I need the outlet of a leakage pipe. The pipe is 30 x 2 tube, lies level at the rear of a skid, and carries occasional drips of product or cleaning liquid at up to 95 C. Its right end is cut at 45 degrees, and your piece turns the flow straight down to an open floor drain.

Heights are from the floor: the pipe's axis is at 527 mm, the frame's top face at 500 and its underside at 440. The frame's rear rail is 116 mm behind the pipe's axis. Drips must not land on top of the frame, and people should be able to see them fall. There is no pressure and no load but its own weight. Make it for 40 skids a year, one on each.

The leakage pipe is 30 x 2, so the spout is cut from the same size of dairy tube. Then the two 45 degree faces meet as equal ovals, and the corner can be welded all round without a step inside. It is 316L, because the drips may be product or cleaning liquid, and is polished after sawing.

Measured on its axis the spout drops 50 mm, so its mouth is 477 mm above the floor and 23 mm below the frame's top face. Drips therefore leave inside the frame's opening instead of above its rails. The mouth is cut square and stays open. From there the liquid falls freely, and below the rail, from 440 mm down, it is in plain sight. The mitre makes the outer side 65 mm long and the inner side 35 mm.

CAD program (OpenSCAD, mm):

```openscad
// Collector spout. The origin is where its axis meets the leakage pipe's, 527 mm above the floor; z is up, and the pipe comes from -x.

$fn = 96;

COLLECTOR_D = 30;
COLLECTOR_WALL = 2;
COLLECTOR_DROP = 50;

eps = 0.01;

r = COLLECTOR_D / 2;

// A circle or ring.
module ring(r, bore = 0) {
    difference() {
        circle(r);
        if (bore > 0)
            circle(bore);
    }
}

// Everything above the 45 degree plane z = x.
module above_slant() {
    rotate([90, 0, 0])
        linear_extrude(4 * r, center = true)
            polygon([[-2 * r, -2 * r], [2 * r, 2 * r], [-2 * r, 2 * r]]);
}

module tube() {
    difference() {
        translate([0, 0, -COLLECTOR_DROP])
            linear_extrude(COLLECTOR_DROP + r + eps)
                ring(r, r - COLLECTOR_WALL);
        above_slant();
    }
}

tube();
```
